Needed: 400 spindles a year, on which the front wishbones of a 490 kg vehicle swing.

Each spans two upright steel plates, 5 mm thick, whose inner faces are 160 mm apart. The plates have 11 mm holes in line for an M10 screw from each side. The wishbone turns on two sintered bronze bushes with a 16 mm bore, each bearing over 18 mm and starting 0.3 mm from a plate. It swings 11 degrees each way, all day, with road grit and water about. The worst force across the spindle is 3 kN at each bush. The plates are welded into the frame, so the spindle has to go in between them from outside together with its wishbone.

The bushes want a hard, smooth journal, and ready-ground shafting is just that: it only has to be cut, counterbored, tapped and ground to size. At 15.95 mm it has 0.05 mm of play in the bushes. The pressure is 3,000 / (16 x 18) = 10 MPa, modest for bronze at a slow swing.

The spindle is 160 mm long and fits between the plates, so it slips in with the wishbone already on it. Each end has a 12 mm counterbore, 5 mm deep, and from its floor an M10 thread runs on to a depth of 19 mm. It takes the screws that pull the plates onto the end faces; a screw 20 mm long has 10 mm of thread to hold it. It stands still and only the bushes move.

Each bush's force acts about 9 mm from a plate, so the bending is 28 N m. Even where the thread hollows the bar that is near 85 MPa. The counterbore leaves a thinner wall, but within 5 mm of the plate the bending is at most 15 N m, or 55 MPa.

The counterbores are there because friction alone is too little. Between an 11 mm hole and the outside of a plain end lie only 105 mm², so the screws' pull would have to stay near 20 kN, or the plates' faces would yield. At a coefficient of 0.15 that holds just the 3 kN of each bush, with nothing to spare. Once it slipped, the spindle could shift 0.5 mm either way in the 11 mm holes and work its screws loose.

So a sleeve of C45 steel, 12 x 10.2 mm and 9.5 mm long, goes in round each screw from outside, a sliding fit in both plate and spindle, and takes the force across. Its wall has a section of 31 mm², which 3 kN shears at a mean of 96 MPa; C45 bears that. It is 0.5 mm shorter than its room, so the screw clamps the plate and not the sleeve. The plates' designer is asked to have their 11 mm holes reamed in line to 12 H7 once the plates are welded in.

The price of this mounting is a narrow seat: 87 mm² are left round the 12 mm hole, so the screws' pull comes down to about 16 kN.

The model, in FreeCAD:

```python
"""Pivot spindle."""

import FreeCAD as App
import Part
from FreeCAD import Vector

PITCH = {3: 0.5, 4: 0.7, 5: 0.8, 6: 1, 8: 1.25, 10: 1.5, 12: 1.75, 14: 1.5, 20: 1.5, 24: 1.5}  # fine from M14
SPINDLE_D = 15.95
SPINDLE_L = 160
COUNTERBORE = (12, 5)  # H7, for the sleeve round each screw: diameter, depth


def rod(d, start, end):
    """A round bar along Z."""
    return Part.makeCylinder(d / 2, abs(end - start), Vector(0, 0, min(start, end)))


def tapped_hole(thread, depth):
    """A blind thread toward -z with its tap drill, which runs three pitches on."""
    core, floor = (thread - PITCH[thread]) / 2, -depth - 3 * PITCH[thread]
    tip = Part.makeCone(0, core, 0.6 * core, Vector(0, 0, floor - 0.6 * core))
    return rod(thread, -depth, 0).multiFuse([rod(2 * core, floor, -depth), tip]).removeSplitter()


d = SPINDLE_D
length = SPINDLE_L
thread = 10
depth = 19

bar = rod(d, 0, length)
for place in (
    App.Placement(Vector(0, 0, 0), App.Rotation(Vector(1, 0, 0), 180)),
    App.Placement(Vector(0, 0, length), App.Rotation()),
):
    bar = bar.cut(tapped_hole(thread, depth).transformed(place.toMatrix()))
    bar = bar.cut(rod(COUNTERBORE[0], -COUNTERBORE[1], 0).transformed(place.toMatrix()))

result = bar.removeSplitter()
Part.show(result)
```
